Four sockets hold the legs of a cargo drone in its hub, which makes 200 a year. The hub has two level 2 mm plates with inner faces 80 mm apart, and both can be drilled where the socket needs it. The leg is a carbon tube, 50 mm outside, that leans 22.9 degrees from upright, its foot outward. Its axis crosses the lower plate's upper face at the datum, in the middle of a slot 58 mm long and 51 mm wide, and the tube continues 65.7 mm above that point, measured along itself. In a hard landing the ground pushes up with 758 N, 302 mm outward of the datum. A broken leg must be replaceable, and the joint gets wet.

The landing brings 758 N x 0.302 m = 229 N m. Spread over the 80 mm between the plates, that is 2.9 kN in each, so the socket reaches from plate to plate and is screwed to both.

Every section square to the leg can be the same: a 53.6 mm ring with a lobe on each side. That makes it an extruded profile in 6061-T6, sawn at 22.9 degrees at both ends. The profile's 48.6 mm bore is opened to 50.2 mm for 65.7 mm, which leaves a bond gap and a 0.8 mm shoulder for the tube to stand on. Over that depth the moment presses the seat with about 6 MPa.

Each lobe has an upright M5 thread, 11 mm deep, at each end. Since the lobes lean and the threads do not, the holes start 2.5 mm off the lobe's middle and so stay inside it. A 4.1 mm hole on the outer side takes a stainless steel rivet that backs up the bond; drilled out, it lets a warmed leg be drawn. In the wet, carbon corrodes bare aluminium and would eat an aluminium rivet, so the socket is anodised after machining, and the adhesive covers the tube's cut end as well as its side.

The part in FreeCAD (millimetres):

```python
"""Leg socket. Along the leg, mitred at both ends to lie between the plates."""

import math
import FreeCAD as App
import Part
from FreeCAD import Vector

ARM_Z = 820  # floor to arm axis
BOND = 0.2  # play of a bonded round seat, on the diameter
HUB_GAP = 80  # between the plates
RIVET_HOLE = 4.1
BRACKET_THREAD = 11
GEAR_D = 50
SKID_X = 620
FOAM_D = 130
LEG_TOP = Vector(351, 242, ARM_Z - HUB_GAP / 2)  # where its axis meets the lower plate
LEG_FOOT = Vector(SKID_X, 380, FOAM_D / 2)
LEG_TILT = math.degrees((LEG_TOP - LEG_FOOT).getAngle(Vector(0, 0, 1)))
LEG_L, LEG_SEAT = 810, 32  # the tube ends this far from the skid's axis
LEG_SOCKET_WALL, LOBE_Y, LOBE, LOBE_SHIFT = 1.7, 31, (16, 10), 2.5
LEG_BELOW = (LEG_TOP - LEG_FOOT).Length - LEG_SEAT  # of a leg, under the lower plate
LEG_IN, LEG_SHOULDER, LEG_RIVET = LEG_L - LEG_BELOW, 0.8, 40  # a leg is bonded in a bored seat, stands on its shoulder, and is riveted so far up
LEG_LEAN = HUB_GAP * math.tan(math.radians(LEG_TILT))
LOBE_SCREWS = ([(-LOBE_SHIFT, y) for y in (-LOBE_Y, LOBE_Y)], [(LOBE_SHIFT - LEG_LEAN, y) for y in (-LOBE_Y, LOBE_Y)])  # below, above


def leg_socket_section(z):
    """Outline of the socket at height z: a round with a lobe on either side."""
    radius = (GEAR_D + BOND) / 2 + LEG_SOCKET_WALL
    x, y = LOBE[0] / 2, LOBE_Y + LOBE[1] / 2
    corner = 3
    mid = corner * (1 - math.sqrt(0.5))
    root = math.sqrt(radius**2 - x**2)  # where a lobe's side meets the round
    edges = []
    for s in (1, -1):
        a = Vector(s * x, s * root, z)
        b = Vector(s * x, s * (y - corner), z)
        c = Vector(s * (x - corner), s * y, z)
        d = Vector(-s * (x - corner), s * y, z)
        e = Vector(-s * x, s * (y - corner), z)
        f = Vector(-s * x, s * root, z)
        g = Vector(-s * x, -s * root, z)
        edges += [
            Part.LineSegment(a, b).toShape(),
            Part.Arc(b, Vector(s * (x - mid), s * (y - mid), z), c).toShape(),
            Part.LineSegment(c, d).toShape(),
            Part.Arc(d, Vector(-s * (x - mid), s * (y - mid), z), e).toShape(),
            Part.LineSegment(e, f).toShape(),
            Part.Arc(f, Vector(-s * radius, 0, z), g).toShape(),
        ]
    return Part.Face(Part.Wire(edges))


# the space between the plates, less the screw holes, square to the plates
level = Part.makeBox(4 * GEAR_D, 4 * GEAR_D, HUB_GAP, Vector(-2 * GEAR_D, -2 * GEAR_D, 0))
for x, y in LOBE_SCREWS[0]:
    level = level.cut(Part.makeCylinder(2.5, BRACKET_THREAD, Vector(x, y, 0)))
for x, y in LOBE_SCREWS[1]:
    level = level.cut(Part.makeCylinder(2.5, BRACKET_THREAD, Vector(x, y, HUB_GAP - BRACKET_THREAD)))
level = level.rotated(Vector(0, 0, 0), Vector(0, 1, 0), LEG_TILT)

socket = leg_socket_section(-2 * HUB_GAP).extrude(Vector(0, 0, 4 * HUB_GAP))
socket = socket.common(level)
socket = socket.cut(Part.makeCylinder((GEAR_D + BOND) / 2 - LEG_SHOULDER, 4 * HUB_GAP, Vector(0, 0, -2 * HUB_GAP)))
socket = socket.cut(Part.makeCylinder((GEAR_D + BOND) / 2, 2 * HUB_GAP, Vector(0, 0, LEG_IN - 2 * HUB_GAP)))
socket = socket.cut(Part.makeCylinder(RIVET_HOLE / 2, GEAR_D, Vector(0, 0, LEG_RIVET), Vector(1, 0, 0)))

result = socket
Part.show(result)
```
